Inside a 16 A socket, a 2.5 mm² earth wire arrives at the back, and the earth spring sits at the front. Please design what joins them, with as few contact joints as possible.

Measure from the spring's underside, rearward. The spring is a 0.6 mm strip with a 2.5 mm hole; nothing may stand more than 1.3 mm in front of the datum. Behind it come a 4.3 mm hole in the housing, then a plastic carrier whose bore is 4.15 mm from 1.5 to 6.5 mm and wider after that. A rear cover has a 4.5 mm hole, and from 20.8 to 22.8 mm a recess 6.2 mm square that can take torque.

The wire has a 2.5 mm ferrule and comes from the side. An M3 screw, driven from behind with at least 0.5 N m, clamps it. The part goes in from behind. Yearly need: 100,000.

Terminal and rivet become one piece, which leaves only two joints: wire to brass, and brass to spring.

The rear is a 6 mm square pillar, 9 mm long, that the recess keeps from turning. A 3.2 mm cross hole takes the ferrule. The M3 thread has 3.1 mm of metal behind that hole, about six turns. A 4.2 mm shank, 21.1 mm long, runs forward; it is knurled where the 4.15 mm bore grips it. The pillar starts 0.3 mm behind the recess's floor, so the cover never decides how far the shank goes in.

At the front a 2.4 mm spigot passes through the spring. Its end is spun into a dome 3.8 mm across and 0.7 mm high, which clamps the strip on the shank's shoulder and stays within the 1.3 mm.

C260 brass is ductile enough for heading and spinning. Turning this shape from bar would cut most of it away, so it is cold-headed, then drilled and tapped.

The part in OpenSCAD (millimetres):

```openscad
/* Earth rivet. The earth terminal and its shank are one piece. The dome is spun over the earth spring on an orbital riveter and clamps it on the shank's shoulder.
   z = 0 is the front face of the pillar and +z points forward; the spring's underside, from which the brief measures rearward, is at z = RIVET_L = 21.1.
   BOW_SEAT (that underside) and EARTH_TOP (that front face) are heights in the socket, from the front of its flange. */

$fn = 96;
eps = 0.01;

WELL_FLOOR = -9.5;
STRIP_T = 0.6;
STRIP_R = 1.2;
RIVET_HEAD = 3.8;
RIVET_DOME = 0.7;
BOW_SEAT = WELL_FLOOR - RIVET_DOME - STRIP_T;
RIVET_D = 4.2;
RIVET_SPIGOT = 2.4;
TRAY_BACK = -20.2;
CONTACT_FRONT = TRAY_BACK - 0.1;
CONTACT_W = 8.5;
PAD_BACK = -CONTACT_W - STRIP_R - STRIP_T;
CARRIER_BACK = CONTACT_FRONT + PAD_BACK;
TERMINAL_W = 6;
TERMINAL_R = 0.6;
TERMINAL_L = 9;
TERMINAL_TAP = 4.7;
WIRE_HOLE = 3.2;
WIRE_AT = 4.3;
M3 = 3;
EARTH_FLOOR = 1;
EARTH_PLAY = 0.3;
EARTH_TOP = CARRIER_BACK - EARTH_FLOOR - EARTH_PLAY;
RIVET_L = BOW_SEAT - EARTH_TOP;

// A profile of (r, z) revolved about z.
module turned(profile) {
    rotate_extrude()
        polygon(profile);
}

// A square terminal under z = 0, with a cross hole for the wire and a tapped hole for its screw.
module pillar() {
    tapped = TERMINAL_TAP - TERMINAL_L;
    difference() {
        translate([0, 0, -TERMINAL_L])
            linear_extrude(TERMINAL_L)
                offset(r = TERMINAL_R)
                    square(TERMINAL_W - 2 * TERMINAL_R, center = true);
        turned([
            [0, -TERMINAL_L - eps],
            [M3 / 2, -TERMINAL_L - eps],
            [M3 / 2, tapped],
            [1.25, tapped],
            [1.25, tapped + 0.8],
            [0, tapped + 1.55]
        ]);
        translate([0, 0, -WIRE_AT])
            rotate([0, 90, 0])
                cylinder(d = WIRE_HOLE, h = 2 * TERMINAL_W, center = true);
    }
}

set_head = true;

seat = RIVET_L + STRIP_T;
rim = 0.2;                   // straight edge under the dome
cap = RIVET_DOME - rim;
dome_r = (pow(RIVET_HEAD / 2, 2) + pow(cap, 2)) / (2 * cap);
dome_volume = PI * pow(RIVET_HEAD / 2, 2) * rim
    + PI * cap * (3 * pow(RIVET_HEAD / 2, 2) + pow(cap, 2)) / 6;

module dome() {
    steps = 24;
    sweep = asin(RIVET_HEAD / 2 / dome_r);
    turned(concat(
        [for (i = [0 : steps])
            let (a = sweep * i / steps)
            [dome_r * sin(a), seat + RIVET_DOME - dome_r * (1 - cos(a))]],
        [[RIVET_HEAD / 2, seat], [0, seat]]
    ));
}

union() {
    pillar();
    // knurled where the carrier grips it
    turned([
        [0, -eps],
        [RIVET_D / 2, -eps],
        [RIVET_D / 2, RIVET_L],
        [RIVET_SPIGOT / 2, RIVET_L],
        [RIVET_SPIGOT / 2, seat + eps],
        [0, seat + eps]
    ]);
    if (set_head)
        dome();
    else
        translate([0, 0, seat])
            cylinder(d = RIVET_SPIGOT, h = dome_volume / (PI * pow(RIVET_SPIGOT, 2) / 4));
}
```
